- Braces a table's two rear legs against sideways sway. The front stays open for the knees.
- Datum: middle of its upper edge, under the case floor; x across, z up.
- Legs: 25 thick front to back, inner faces at x = ±268.5, centred on the bar. Each takes a standard cam bolt at z = -110 and has 8 mm holes 16 deep at z = -38 and -134.
- Case floor: underside at z = 0, with a cam bolt pointing down at x = 0.
- A stool slides under: nothing lower than z = -170.
- The wall is 39.5 behind the bar's middle. The front is in view, the rear is not.
- Load: a 200 N lean on the table, 61 N m at each end, either way.
- Indoors; 10,000 a year.

Depth is what resists 61 N m at each end, and the stool allows 170. I make the bar 150 high, 537 long and 18 thick, in MDF.

The moment is carried by glued dowels, taken at π × 8 × 15 × 2 = 750 N each. When the joint opens at the top, the upper dowel is 112 above the lower edge and bears 84 N m by itself. When it opens below, the lower dowel is 134 from the upper edge and bears 100. The holes are 8 × 16 and leave 5 of board on each side.

A cam in each end draws the legs up tight while the glue sets. A third, in the middle of the upper edge, ties the bar to the floor. All three sit 34 from their edges in bores 13.5 deep that open to the rear, so the front is plain. The bar is sawn, bored, routed, sealed and painted. Hands and knees meet its edges, and paint soon wears through on sharp ones, so they are broken 0.4 with a router, round both faces, before the bar is sealed.

The part in CadQuery (millimetres):

```python
"""Crossbar."""

import cadquery as cq

HANDS = (-1, 1)
WIDTH = 675
LEG_W = 60
LEG_INSET = 9
LEG_X = WIDTH / 2 - LEG_INSET - LEG_W / 2
CROSSBAR_L, CROSSBAR_H, CROSSBAR_T = 2 * LEG_X - LEG_W, 150, 18
CROSSBAR_CAM_DOWN, CROSSBAR_DOWEL_DOWN = 110, (38, 134)
EDGE_BREAK = 0.4  # routed round both faces, before the sealer
DOWEL_D = 8
DOWEL_L = 30
DOWEL_HALF, DOWEL_SPARE = DOWEL_L / 2, 2
DOWEL_HALF_HOLE = (DOWEL_D, DOWEL_HALF + DOWEL_SPARE / 2)  # half the dowel and 1 to spare, in the bar as in the leg
CAM_D, CAM_H, CAM_AXIS, CAM_B = 15, 11.5, 7.5, 34  # 15 mm cam, bored 34 from the edge
CAM_UNDER = CAM_H - CAM_AXIS + 0.5  # the bore's floor, below the bolt's axis
PIN_EDGE_HOLE = (8, CAM_B)


def cam_hole(thickness):
    return CAM_D, thickness / 2 + CAM_UNDER


end, rear = CROSSBAR_L / 2, CROSSBAR_T / 2
cam_d, cam_depth = cam_hole(CROSSBAR_T)
pin_d, pin_depth = PIN_EDGE_HOLE
dowel_d, dowel_depth = DOWEL_HALF_HOLE

bar = (
    cq.Workplane("XY", origin=(0, 0, -CROSSBAR_H))
    .box(CROSSBAR_L, CROSSBAR_T, CROSSBAR_H, centered=(True, True, False))
    .faces("|Y")
    .edges()
    .chamfer(EDGE_BREAK)
    .copyWorkplane(cq.Workplane("XZ", origin=(0, rear, 0)))
    .pushPoints([(0, -CAM_B)] + [(s * (end - CAM_B), -CROSSBAR_CAM_DOWN) for s in HANDS])
    .circle(cam_d / 2)
    .cutBlind(cam_depth)
    .copyWorkplane(cq.Workplane("XY"))
    .circle(pin_d / 2)
    .cutBlind(-pin_depth)
)
for s in HANDS:
    side = cq.Workplane("YZ", origin=(s * end, 0, 0))
    bar = (
        bar.copyWorkplane(side)
        .pushPoints([(0, -CROSSBAR_CAM_DOWN)])
        .circle(pin_d / 2)
        .cutBlind(-s * pin_depth)
        .copyWorkplane(side)
        .pushPoints([(0, -down) for down in CROSSBAR_DOWEL_DOWN])
        .circle(dowel_d / 2)
        .cutBlind(-s * dowel_depth)
    )

result = bar
```
